- Job: upper flange of a welded box girder, one of two that carry a rail cart's deck.
- Datum: y = 0 at mid-length of the cart; heights from the deck's underside.
- Two webs stand 250 apart inside, with their top edges level with the deck's underside. The deck plate lies on them and on this flange.
- The lower flange's middle is 340 below the deck's underside.
- Drive end: an end plate with its inner face at y = -2,982.
- Battery end: wheel seats under the webs reach to y = 2,550. Gas openings in the top edges of one girder's webs start at y = 2,600 and must stay free. Beyond the seats the girder carries only the deck's overhang.
- Bending moment at mid-span: 180 kN m.
- Needed: 80 a year.

This can be plain flat bar, sawn square and welded between the webs. S235 suits the rest of the frame.

For the thickness I ignore the help of deck and webs. With a 20 bar the two flanges' middles are 330 apart, so the force in each is 180 / 0.33 = 545 kN. On 250 x 20 that is 109 MPa. The deck takes much of it in practice.

The length is the real choice. The bar starts at the drive end plate and stops at y = 2,580. That is 30 past the wheel seats, where the girder still works hard, and 20 short of the gas openings. It comes to 5,562 long. Only one girder has the openings, but both get the same bar, so there is one length to saw and no left or right.

CAD program (CadQuery, mm):

```python
"""Top flange. It is drawn along z about its own middle, with y up; in the cart it lies along y, its middle at y = -201 and 10 below the deck's underside."""

import cadquery as cq

DECK_L = 6000
PLATE = 12.7
LIP = 5
FLANGE_W = 250
FLANGE_T = 20
TOP_FLANGE_TO = 2580  # the top flanges end past the rear wheels' pads, ahead of the gas windows
END_Y = DECK_L / 2 - LIP
INNER_Y = END_Y - PLATE

length = INNER_Y + TOP_FLANGE_TO

result = cq.Workplane("XY").box(FLANGE_W, FLANGE_T, length)
```
